A tilting flap in a shoe cabinet needs something fixed to the cabinet's side that limits its travel both ways. Take the flap's axis as datum. The stop's centre is 185 mm plumb above it, on the inner face of a 16 mm MDF side.

The flap's bracket has two striking faces, shaped to meet a 10 mm round at that centre: one from the front when shut, one from behind when open. They lie between 8 and 18 mm from the side, and the rear one can touch first at 18 mm. Between them the bracket's rim passes at 176 mm radius. Behind the centre, parts of the bracket sweep past 8 mm from the side and can drift 0.5 mm closer.

A dropped flap strikes from behind with 520 N. The same part must serve left and right sides. Quantity: 120,000 a year.

The knock decides this part. A 10 mm peg, struck 18 mm from the side and held by a body 6 mm thick, has a 12 mm lever. With its 4 mm bore that gives 65 MPa at the root, so it is moulded in 30% glass-filled nylon, with a 1.5 mm fillet there. The peg stands 24 mm off the side and so covers both striking faces.

Behind it a 12 mm spigot, 12 mm long, is pressed into the board and takes the shear: 520/(12 × 12) = 3.6 MPa on average. It is 0.3 mm oversize at the root and still tight at the tip.

The blow also tips the stop forwards. An arm to the rear carries a screw 18 mm behind the peg; if the spigot took none of the tilt, that screw would pull 520 × 18/25 = 370 N. A second, equal arm at right angles lets one part suit both sides by a quarter turn. The 6 mm arms stay 1.5 mm clear of the bracket.

CAD program (CadQuery, mm):

```python
"""Stop. Two equal channelled arms, along x and y, so that it suits either side; a hollow peg and spigot stand at their corner.

The origin is the stop's centre on the side's inner face, 185 mm above the flap's axis; z points into the cabinet.
On the right side x points up and y to the rear, on the left side x to the rear and y up.
"""

from math import radians, tan
import cadquery as cq

PEG_D = 10
PEG_L = 24
PEG_BORE = 4
STOP_L, STOP_W, STOP_T, STOP_SCREW = 45, 14, 6, 18
STOP_FLOOR, STOP_RIM, STOP_CHANNEL = 3.5, 2.5, 27
SPIGOT_D, SPIGOT_L, SPIGOT_BORE, TIGHT = 12, 12, 6, 0.3
WEB = 3
DRAFT = 1
ROOT_R = 0.6
FINE_DRAFT = 0.5
SCREW_D = 3.5
SCREW_CLEAR = 3.8


def tapered(d, length, draft=FINE_DRAFT):
    """What a draft leaves of a diameter."""
    return d - 2 * length * tan(radians(draft))


def spigot(hole, length):
    """It hangs from z = 0. Its lead-in starts it, and in spite of its fine draft it is tight in the board from root to tip."""
    d, lead = hole + TIGHT, 0.8
    return (
        cq.Workplane("XZ")
        .polyline([(0, 0), (0, -length), (d / 2 - lead, -length), (tapered(d, length) / 2, lead - length), (d / 2, 0)])
        .close()
        .revolve(360, (0, 0, 0), (0, 1, 0))
    )


side, tip = STOP_W / 2, STOP_L - STOP_W / 2
plan = (
    cq.Sketch()
    .polygon([(-side, -side), (tip, -side), (tip, side), (side, side), (side, tip), (-side, tip), (-side, -side)])
    .vertices()
    .fillet(4)
)
stop = cq.Workplane("XY").placeSketch(plan).extrude(STOP_T, taper=DRAFT)

peg = (
    cq.Workplane("XY", origin=(0, 0, STOP_T))
    .circle(PEG_D / 2 + 0.05)  # drafted: full size where the bracket meets it
    .extrude(PEG_L - STOP_T, taper=FINE_DRAFT)
)
stop = (
    stop.union(peg)
    .edges("%CIRCLE")
    .edges(cq.selectors.BoxSelector((-1, -1, STOP_T - 1), (1, 1, PEG_L + 1)))
    .fillet(1.5)
)

channel = (
    cq.Workplane("XY", origin=(tip - STOP_RIM - STOP_CHANNEL / 2, 0, STOP_FLOOR))
    .placeSketch(cq.Sketch().rect(STOP_CHANNEL, STOP_W - 2 * STOP_RIM).vertices().fillet(2))
    .extrude(STOP_T, taper=-DRAFT)
    .faces("<Z")
    .edges()
    .fillet(ROOT_R)
)
stop = stop.cut(channel).cut(channel.rotate((0, 0, 0), (0, 0, 1), 90))

stop = stop.union(spigot(SPIGOT_D, SPIGOT_L))
spigot_bore = (
    cq.Workplane("XY", origin=(0, 0, -SPIGOT_L))
    .circle(SPIGOT_BORE / 2)
    .extrude(SPIGOT_L + STOP_T - WEB, taper=FINE_DRAFT)
)
depth = PEG_L - STOP_T
peg_bore = cq.Solid.makeCone(tapered(PEG_BORE, depth) / 2, PEG_BORE / 2, depth, cq.Vector(0, 0, STOP_T))
stop = stop.cut(spigot_bore).cut(cq.Workplane(obj=peg_bore))

result = (
    stop.copyWorkplane(cq.Workplane("XY", origin=(0, 0, STOP_FLOOR)))
    .pushPoints([(STOP_SCREW, 0), (0, STOP_SCREW)])
    .cskHole(SCREW_CLEAR, 2 * SCREW_D, 90)
)
```
